The boom of a lift-assist manipulator is a square steel tube, 50 mm outside with a 4 mm wall and 6 mm corner radii. It hinges between two ears whose inner faces are 30 mm from the tube's middle plane. Two flanged bronze bushes run on the hinge pin: 20 mm bore, 26 mm outside, 20 mm long including a flange 32 mm across and 3 mm thick. This part carries the bushes across the tube and passes up to 6 kN from them into its side walls. The boom swings through 68 degrees at every lift, in dust. Make 200 a year.

Two 4 mm walls can't hold a press-fitted bush, so a sleeve goes right through the tube. It is turned from S235 tube and welded to both sides.

The outside is 36 mm. The tube's side is flat over only 38 mm between its corner radii, so this is about the largest round hole that stays in the flat. With a 26 mm bore the wall is 5 mm.

The length follows from the ears: 60 mm, less two 3 mm flanges and 0.8 mm of play, is 53.2 mm. The sleeve thus stands 1.6 mm proud of each side, and the bush flanges seat on its turned ends instead of on the rolled tube.

Each bush carries 3,000 / (20 x 20) = 7.5 MPa. The seats are bored after welding, which would otherwise leave them oval. Chamfers of 0.6 mm start the bushes.

CAD program (FreeCAD, mm):

```python
"""Hinge boss, along z from one end at z = 0; the boom tube's middle plane is at z = 26.6.

It is shown finished. Turn it with a 25 mm bore; the 26 mm seats and their chamfers are cut after welding.
"""

import FreeCAD as App
import Part
from FreeCAD import Vector

UPRIGHT_W = 60
END_PLAY = 0.8  # between welded ears and along their pins
BUSH_OD, BUSH_T = 26, 3  # ISO 2795 sintered bronze
BOSS_D, BOSS_L = 36, UPRIGHT_W - 2 * BUSH_T - END_PLAY
od = BOSS_D
bore = BUSH_OD
long = BOSS_L
lead = 0.6

part = Part.makeCylinder(od / 2, long)
part = part.cut(Part.makeCylinder(bore / 2, long))
part = part.makeChamfer(lead, [e for e in part.Edges if isinstance(e.Curve, Part.Circle)])

result = part
Part.show(result)
```
